- Carries one swivelling castor above an opening in the base plate of an indoor truck. Two per truck, 100 a year.
- The base plate's top is 77 mm over the floor. Its opening is 206 mm long and 230 mm wide, and the castor swivels through it about the middle of the length.
- The castor's mounting plate is 105 × 85 mm, with M8 threads at 80 × 60 mm, the longer sides along the opening's length. Its top is 190 mm over the floor.
- A removable 2 mm packing lies on that plate.
- The wheel touches the floor 35 mm off the swivel's axis, in any direction.
- Worst load: 3.5 kN upward, when the drive wheel hangs over a hollow and the castors hold up that end.
- Nothing limits the height above.

A strip bent into a portal does this with two bends and no joint of its own. It is laser cut from 8 mm S355, 100 mm wide, and its feet are welded to the base.

The legs stand 232 mm apart over their outsides. That leaves 216 mm inside, so both feet land on solid plate, 5 mm beyond the opening's edges. The height of 123 mm puts the underside at 192 mm over the floor, just on the packing. The inside bends of 12 mm stay well clear of the mounting plate.

The trail loads one leg more: 3.5 kN × 147 / 224 = 2.3 kN. At the screw holes, 72 mm in from that leg's middle, this bends the strip with 165 N·m. Across the 82 mm left beside two 9 mm holes the stress is 189 MPa, which is why I take S355 and not milder steel.

The part in CadQuery (millimetres):

```python
"""Castor bridge. Its feet stand on z = 0, the base plate's top, 77 over the floor; z is the swivel's axis and x runs along the opening's length."""

import cadquery as cq

CLEAR = {3: 3.4, 4: 4.5, 5: 5.5, 6: 6.6, 8: 9, 10: 11}
BASE_LOW, BASE_T = 17, 60
BASE_TOP = BASE_LOW + BASE_T
CASTOR_H = 190
CASTOR_HOLES = (80, 60)
CASTOR_SHIM_T = 2  # it sets the castors to 500 N each, which leaves 6 kN on the drive wheel, and comes out as that tyre wears
CASTOR_SPAN, CASTOR_BRIDGE_W, CASTOR_BRIDGE_T = 232, 100, 8


def arch(span, height, r):
    """A block on z = 0 with its two upper edges along y rounded to r."""
    return (
        cq.Workplane("XY")
        .box(span, CASTOR_BRIDGE_W, height, centered=(True, True, False))
        .edges("|Y and >Z")
        .fillet(r)
    )


top = CASTOR_H + CASTOR_SHIM_T + CASTOR_BRIDGE_T - BASE_TOP
bridge = (
    arch(CASTOR_SPAN, top, 12 + CASTOR_BRIDGE_T)
    .cut(arch(CASTOR_SPAN - 2 * CASTOR_BRIDGE_T, top - CASTOR_BRIDGE_T, 12))
    .faces(">Z")
    .workplane(origin=(0, 0, top))
    .rarray(*CASTOR_HOLES, 2, 2)
    .hole(CLEAR[8], CASTOR_BRIDGE_T)
)

result = bridge
```
